After a day's sailing, a model boat is tipped onto its stern to let the bilge water out. This part is the outlet in the transom.

- The transom is an ASA sheet, 1.5 mm thick and painted outside except where parts are joined to it. It may be bored to suit.
- Behind it, 22 mm of depth is free.
- A bought rubber bung closes the outlet. Its barrel is 6.3 mm in diameter and is meant for a 6 mm bore. Its 9 mm head stops on the outer face, and from there the bung reaches 7 mm inward.
- The bung is pulled and pushed by hand every sailing day, with perhaps 20 N, and often crookedly.
- The joint to the transom must stay watertight in sun and cold.

One is needed a year.

Because the transom is ASA, I make the socket of ASA too. Solvent cement then welds the two into one material, which stays tight and expands alike in the sun. For a single piece, turning from rod is the simplest way, and reaming gives the bung a smooth, round seat.

The bore is 6 mm, so the rubber is squeezed by 0.15 mm a side. A 16 mm flange, 2 mm thick, lies on the transom's outside. It takes the push of the hand, gives a cemented ring 3.5 mm wide round the 9 mm barrel, and stops the bung's 9 mm head.

The barrel reaches 6 mm behind the flange. With the flange that makes a bore 8 mm long, which holds the bung's full 7 mm and guides it when it goes in crooked. Small chamfers at both ends lead the barrel into the transom and the bung into its bore.

Past the 1.5 mm transom the barrel stands 4.5 mm proud inside, and an unbroken rim there would hold back water 4.5 mm deep when the boat is tipped. So a slot 3 mm wide and 4.5 mm deep is milled right across the barrel's inner end, down to the transom's inner face; the bung still seals in the more than 3 mm of whole bore that is left.

CAD program (CadQuery, mm):

```python
"""Drain socket."""

import cadquery as cq

DRAIN_D = 9
DRAIN_BORE = 6
DRAIN_SLOT = 3
SKIN = 1.5  # the transom's thickness


def bush_profile(bore, d, foot, collar, seat, top, lead=0.3):
    """A sleeve with a collar at its top, and lead-ins."""
    return [(bore / 2, foot), (d / 2 - lead, foot), (d / 2, foot + lead), (d / 2, seat), (collar / 2, seat), (collar / 2, top), (bore / 2 + lead, top), (bore / 2, top - lead)]


DRAIN_SOCKET = bush_profile(DRAIN_BORE, DRAIN_D, -6, 16, 0, 2)

# a slot down to the transom's inner face lets the bilge water out
slot = (
    cq.Workplane("XY", origin=(0, 0, -SKIN))
    .rect(2 * DRAIN_D, DRAIN_SLOT)
    .extrude(-DRAIN_D)
)

result = (
    cq.Workplane("XZ")
    .polyline(DRAIN_SOCKET)
    .close()
    .revolve(360, (0, 0, 0), (0, 1, 0))
    .cut(slot)
)
```
